- Needed: 50,000 a year, for the fast end of a servo's gear train.
- Measured in mm up from the fixed brass face below the gear.
- Pressed into a brass wheel, bore 2.99, lying from 0.1 to 0.9. The pair turns on a fixed steel pin, Ø2.
- The pin is pushed in from above, after the pair is in place.
- Drives a brass wheel 9.0 away: 48 teeth, module 0.3, 20°, shift -0.35, from 1.5 to 2.7. Reduction 4:1.
- The next gear on the same pin has its lower face at 3.3; 0.1 of play is wanted there.
- Stall torque 0.04 N m; up to 2,440 rpm at 6 V, in grease.

This gear turns fast on a steel pin, so running quality matters more than strength: 0.04 N m on a 1.8 mm radius is only 22 N. Hard-drawn phosphor bronze runs well there and is stronger than the brass wheel it drives.

Twelve teeth give the 4:1, and a shift of +0.35 avoids undercut. The tooth length of 2.3 mm is more than the 1.2 mm mesh needs. The extra fills the gaps below and above that mesh, so the pinion is also the spacer on the pin and no washer is needed.

A knurled stub, Ø3 x 0.8, presses into the wheel and ends flush with it. The bore is reamed to 2.02 once the wheel is on. Its 0.3 mm lead-in is at the toothed end, where the pin enters.

CAD program (FreeCAD, mm):

```python
"""First pinion, drawn upside down: z = 0 is its toothed end, which lies 3.2 above the fixed brass face, and z runs down toward that face. The stub's knurl is left out."""

import math
import FreeCAD as App
import Part
from FreeCAD import Vector


class Mesh:
    def __init__(self, centres, module, pressure_angle, pinion, wheel, shift, backlash, thinning):
        self.centres = centres
        self.module = module
        self.pressure_angle = pressure_angle
        self.pinion = pinion
        self.wheel = wheel
        self.shift = shift
        self.backlash = backlash
        self.thinning = thinning


class Gear:
    def __init__(self, module, pressure_angle, teeth, shift, thinning, tip_d):
        self.module = module
        self.pressure_angle = pressure_angle
        self.teeth = teeth
        self.shift = shift
        self.thinning = thinning
        self.tip_d = tip_d


PIN_CENTRES = 9
TIP_CLEARANCE = 0.09  # at the least
MESH_2 = Mesh(PIN_CENTRES, 0.3, 20, 12, 48, 0.35, 0.06, 0.04)
LEAD_IN = 0.3
CLEAR = 0.25
RUNNING_PLAY = 0.02  # each bronze pinion's bore is reamed to size once its wheel is pressed on
CENTRE_PIN_D = 2
STACK_FLOAT = 0.3
THRUST_GAP = STACK_FLOAT / 3  # under, between and over the two gears on the centre pin
WHEEL_GAP = CLEAR + 2 * THRUST_GAP + STACK_FLOAT / 2
WHEEL_1_T = 0.8
WHEEL_2_T = 1.2
STUB_1_D = 3
TOOTH_CHAMFER, EDGE_BREAK = 0.15, 0.1
TEETH_FIRST = (EDGE_BREAK, LEAD_IN)
PINION_1_L = WHEEL_2_T + 2 * WHEEL_GAP - THRUST_GAP
AXIS = Vector(0, 0, 1)


def polar(radius, angle):
    return Vector(radius * math.cos(angle), radius * math.sin(angle), 0)


def involute(angle):
    return math.tan(angle) - angle


def gears_of(mesh):
    """Pinion and wheel. Where the centres are spread or the teeth are fine, the tips are turned down to keep their clearance."""
    angle, teeth = math.radians(mesh.pressure_angle), mesh.pinion + mesh.wheel
    working = math.acos(mesh.module * teeth / 2 * math.cos(angle) / mesh.centres)
    shifts = teeth * (involute(working) - involute(angle)) / (2 * math.tan(angle))
    trim = shifts - (mesh.centres / mesh.module - teeth / 2) + max(TIP_CLEARANCE / mesh.module - 0.25, 0)
    return [Gear(mesh.module, mesh.pressure_angle, count, round(shift, 3), round(thinning, 3), round(mesh.module * (count + 2 + 2 * (shift - trim)), 2))
            for count, shift, thinning in ((mesh.pinion, mesh.shift, mesh.thinning), (mesh.wheel, shifts - mesh.shift, mesh.backlash - mesh.thinning))]


def pinion_of(mesh):
    return gears_of(mesh)[0]


def gear_outline(gear):
    """Involute spur teeth, the first one on +x. The hob's root fillets are left out"""
    angle = math.radians(gear.pressure_angle)
    pitch, tip = gear.module * gear.teeth / 2, gear.tip_d / 2
    base, root = pitch * math.cos(angle), pitch - (1.25 - gear.shift) * gear.module
    thickness = gear.module * (math.pi / 2 + 2 * gear.shift * math.tan(angle)) - gear.thinning

    def half(radius):
        return thickness / (2 * pitch) + involute(angle) - involute(math.acos(min(base / radius, 1)))

    foot = max(base, root)
    flank = [foot + (tip - foot) * share for share in (0, 0.05, 0.15, 0.4, 0.7, 1)]
    step = 2 * math.pi / gear.teeth

    def tooth_side(side):
        """One side of a tooth, from root to tip."""
        edges = []
        if root < base:
            edges.append(Part.LineSegment(polar(root, side * half(base)), polar(base, side * half(base))).toShape())
        spline = Part.BSplineCurve()
        spline.interpolate([polar(r, side * half(r)) for r in flank])
        edges.append(spline.toShape())
        return edges

    tip_arc = Part.Arc(*[polar(tip, side * half(tip)) for side in (-1, 0, 1)]).toShape()
    root_arc = Part.Arc(*[polar(root, a) for a in (half(foot), step / 2, step - half(foot))]).toShape()
    tooth = tooth_side(-1) + [tip_arc] + tooth_side(1)[::-1] + [root_arc]
    edges = [edge.rotated(Vector(0, 0, 0), AXIS, math.degrees(k * step)) for k in range(gear.teeth) for edge in tooth]
    return Part.Face(Part.Wire(edges))


def turned(points):
    """A turned piece, from the (diameter, height) corners of its half section."""
    corners = [Vector(d / 2, 0, z) for d, z in points]
    section = Part.Face(Part.makePolygon(corners + corners[:1]))
    return section.revolve(Vector(0, 0, 0), AXIS, 360)


def cut_teeth(outline, tip, width):
    """What the hob or cutter takes from a blank: all that lies outside the teeth."""
    return Part.makeCylinder(tip / 2 + 1, width).cut(outline.extrude(Vector(0, 0, width)))


def spur_gear(blank, gear, width):
    # the blank's seam is turned into a gap, so that it splits no tooth
    piece = turned(blank).rotated(Vector(0, 0, 0), AXIS, 180 / gear.teeth)
    return piece.cut(cut_teeth(gear_outline(gear), gear.tip_d, width))


def bore_corners(d, length, upper=LEAD_IN, lower=0):
    """A through bore with its chamfers, from top to bottom."""
    foot = [(d, lower), (d + 2 * lower, 0)] if lower else [(d, 0)]
    return [(d + 2 * upper, length), (d, length - upper)] + foot


def rim(d, length, lower, upper):
    """A cylinder with its chamfers, from bottom to top."""
    foot = [(d - 2 * lower, 0), (d, lower)] if lower else [(d, 0)]
    return foot + [(d, length - upper), (d - 2 * upper, length)]


def pinion_outside(mesh, length, stub_d, stub_l):
    """The free end of the teeth is chamfered, to slide into mesh."""
    top = length + stub_l
    stub = [(stub_d, length), (stub_d, top - EDGE_BREAK), (stub_d - 2 * EDGE_BREAK, top)]
    return rim(pinion_of(mesh).tip_d, length, LEAD_IN, TOOTH_CHAMFER) + stub


mesh = MESH_2
length = PINION_1_L
stub_d = STUB_1_D
stub_l = WHEEL_1_T
pin_d = CENTRE_PIN_D
chamfers = TEETH_FIRST
play = RUNNING_PLAY

blank = pinion_outside(mesh, length, stub_d, stub_l) + bore_corners(pin_d + play, length + stub_l, *chamfers)

result = spur_gear(blank, pinion_of(mesh), length)
Part.show(result)
```
